- Top plate of a classroom robot, in full view. It lies on a flat metal frame 142 mm wide.
- Datum: plate centre; x across, y along, mm.
- Fixed to M3 threads in the frame at (±62.5, ±86.5).
- End covers 1.5 thick lie on the same frame and begin at y ±94.
- A circuit board stands on 3 mm spacers above the plate, with bare solder joints below. Its M2.5 screws come up through frame and plate at (−46, −56), (−44, −14), (−2, −26), (53.5, −25), (41, −58).
- Four M2.5 studs of a lidar pass at (23.5, 35), (23.5, 82), (−34.5, 29.5), (−34.5, 87.5).
- A cable slot in the frame, 44 × 13 at (0, 11.5), must stay open.
- Payload 10 N.
- 1,000 a year.

Solder joints only 3 mm above the plate call for an insulator, and the plate is also what people see. Black acrylic gives both as bought, with no coating. It is laser cut, so every hole comes in one pass without tooling.

Acrylic is brittle, but the metal frame backs it, so the 10 N payload presses it and doesn't bend it. A thickness of 3 mm is enough.

The outline is 139 × 186 mm with 2 mm corners. That leaves 1 mm to the cover at each end.

Holes are 3.5 mm for M3 and 3.0 for M2.5. This play keeps the screws from bearing on the edge of a hole, where acrylic cracks first. The cable slot matches the frame's, so one grommet can line both.

The model, in build123d:

```python
"""Deck."""

from build123d import *

BODY_TOP = 70
SCREW_X = 62.5
DECK_SCREW_Y = 86.5
DECK_W, DECK_L, DECK_T = 139, 186, 3
DECK_TOP = BODY_TOP + DECK_T
M3_CLEAR = 3.5
M25_WIDE = 3
CABLE_WAY_Y, CABLE_WAY_L, CABLE_WAY_W = 11.5, 44, 13
PCB_SCREWS = [(-46, -56), (-44, -14), (-2, -26), (53.5, -25), (41, -58)]  # the circuit board's screws, put in from below
LIDAR_POST_H = 24
LIDAR_AT = (-10, 58.5, DECK_TOP + LIDAR_POST_H)
EARS = [(x, s * y) for x, y in ((33.5, 23.5), (-24.5, 29)) for s in (-1, 1)]
CUT = Mode.SUBTRACT
LIDAR_FEET = [(LIDAR_AT[0] + x, LIDAR_AT[1] + y) for x, y in EARS]


def four(x, y):
    return [(a * x, b * y) for b in (-1, 1) for a in (-1, 1)]


def deck_holes():
    """The cable slot and the circuit board's screw holes, which the frame has too."""
    with BuildSketch() as holes:
        with Locations((0, CABLE_WAY_Y)):
            SlotOverall(CABLE_WAY_L, CABLE_WAY_W)
        with Locations(*PCB_SCREWS):
            Circle(M25_WIDE / 2)
    return holes.sketch


with BuildPart() as deck:
    with BuildSketch():
        RectangleRounded(DECK_W, DECK_L, 2)
        add(deck_holes(), mode=CUT)
        with Locations(*four(SCREW_X, DECK_SCREW_Y)):
            Circle(M3_CLEAR / 2, mode=CUT)
        with Locations(*LIDAR_FEET):
            Circle(M25_WIDE / 2, mode=CUT)
    extrude(amount=DECK_T)

result = deck.part
```
